Fixed axle of a hub-motor wheel; the wheel turns round it and the motor's wires run through it. Positions are from mid-length, plus toward the cable.
- Fork: 3 mm plates with 10 mm slots, inner faces at ±31; 5 mm of washers inside each plate, an M12 x 1.25 nut outside, tightened to 25 N m (about 10 kN).
- Bearings: 15 mm bore, 9 wide, outer faces at ±22.7. The minus one is bonded and sets the wheel's position; the plus one slides, with 0.55 mm behind it for a wave washer.
- Stator hub: 18 mm bore, from -8 to +2.5, length scatter 0.1, kept by a DIN 471 circlip.
- Cable: 6.4 mm, entering at the plus end with a 7.4 mm spring guard seated 4 deep. Its cores leave by two opposite openings, 6.4 wide and 8.6 long along the axle, centred at +7.6.
- Load: 294 N across, 9 N m.
- 20,000 a year.

The thread at the cable end decides the steel. Inside its root, a 6.8 mm bore and the flats leave about 48 mm², so 10 kN gives 208 MPa before torsion. I turn the shaft from quenched and tempered 42CrMo4.

Shoulders at ±26 carry the washers. An 86 mm length leaves each nut 9 mm of thread outside its plate, and flats 9.9 mm across key in the slots. The journals are ground: 14.98 mm where the ring is bonded, 14.99 where it slides. Their stops lie at -13.7 and +13.15, and the second leaves the wave washer its 0.55 mm.

The hub goes on a knurled seat of 18.03 mm, up against a 20 mm collar. The circlip groove starts 0.15 mm past the hub to take its scatter. The bore is blind and ends just beyond the windows, so the far half stays solid. The windows go straight through the collar, which lets one cut form both.

The model, in build123d:

```python
"""Shaft."""

from math import radians, tan
from build123d import *

EDGE = 0.3  # broken edge
LEAD_IN = 0.5  # chamfer on seats and journals
HUB_W = 50
SEAT_WALL = 2.3
BEARING_BORE = 15
BEARING_W = 9
WAVE_GAP = 0.55
FORK_SLOT = 10
SHAFT_L = 86
SHOULDER_SPAN = 52
THREAD_D = 12
THREAD_CHAMFER = 0.9
FLATS = FORK_SLOT - 0.1
JOURNAL_D = {1: BEARING_BORE - 0.01, -1: BEARING_BORE - 0.02}  # g6 under the sprung ring, f6 under the bonded one on the far side
COLLAR_D = 20
SEAT_D, SEAT_PRESS = 18, 0.03  # knurled
CABLE_BORE, DRILL_POINT = 6.8, 140
GUARD_SEAT_D, GUARD_SEAT_L = 7.4, 4
WINDOW_W, WINDOW_L, WINDOW_Z = 6.4, 8.6, 7.6
CLIP_GROOVE_D = 17
CLIP_GROOVE_W = 1.3
CLIP_PLAY = 0.15  # takes the scatter of the sintered hub's length
HUB_Z = (-8, 2.5)
FLOOR_Z = HUB_W / 2 - SEAT_WALL  # floor of the bearing seat
NEAR_SHOULDER_Z = FLOOR_Z - BEARING_W - WAVE_GAP
FAR_SHOULDER_Z = BEARING_W - FLOOR_Z
CLIP_Z = HUB_Z[0] - CLIP_PLAY
BORE_END_Z = WINDOW_Z - WINDOW_L / 2 - LEAD_IN
BORE_TIP_Z = BORE_END_Z - CABLE_BORE / 2 / tan(radians(DRILL_POINT / 2))


def section(points):
    """A half section from (radius, z) corners, to revolve."""
    with BuildSketch(Plane.XZ) as half:
        with BuildLine():
            Polyline(*points, close=True)
        make_face()
    return half.sketch


def shaft_end(side):
    """One end's corners, from the tip to the bearing's shoulder."""
    tip, shoulder = SHAFT_L / 2, SHOULDER_SPAN / 2
    thread, journal = THREAD_D / 2, JOURNAL_D[side] / 2
    stop, body = (NEAR_SHOULDER_Z, COLLAR_D / 2) if side > 0 else (-FAR_SHOULDER_Z, (SEAT_D + SEAT_PRESS) / 2)
    points = [(thread - THREAD_CHAMFER, tip), (thread, tip - THREAD_CHAMFER), (thread, shoulder), (journal - EDGE, shoulder), (journal, shoulder - LEAD_IN),
              (journal, stop), (body - EDGE, stop), (body, stop - LEAD_IN)]
    return [(r, side * z) for r, z in points]


seat, groove = (SEAT_D + SEAT_PRESS) / 2, CLIP_GROOVE_D / 2
middle = [(COLLAR_D / 2, HUB_Z[1]), (seat, HUB_Z[1]), (seat, CLIP_Z), (groove, CLIP_Z),
          (groove, CLIP_Z - CLIP_GROOVE_W), (seat, CLIP_Z - CLIP_GROOVE_W)]
with BuildPart() as shaft:
    revolve(section([(0, SHAFT_L / 2), *shaft_end(1), *middle, *shaft_end(-1)[::-1], (0, -SHAFT_L / 2)]), Axis.Z)
    for side in (1, -1):
        with BuildSketch(Plane.XY.offset(side * SHOULDER_SPAN / 2)):
            with GridLocations(FLATS + THREAD_D, 0, 2, 1):
                Rectangle(THREAD_D, THREAD_D)
        extrude(amount=side * SHAFT_L, mode=Mode.SUBTRACT)
    with Locations((0, 0, SHAFT_L / 2)):
        CounterBoreHole(CABLE_BORE / 2, GUARD_SEAT_D / 2, GUARD_SEAT_L, SHAFT_L / 2 - BORE_END_Z)
    revolve(section([(0, BORE_END_Z), (CABLE_BORE / 2, BORE_END_Z), (0, BORE_TIP_Z)]), Axis.Z, mode=Mode.SUBTRACT)
    with BuildSketch(Plane.XZ):
        with Locations((0, WINDOW_Z)):
            SlotOverall(WINDOW_L, WINDOW_W, rotation=90)
    extrude(amount=COLLAR_D, both=True, mode=Mode.SUBTRACT)

result = shaft.part
```
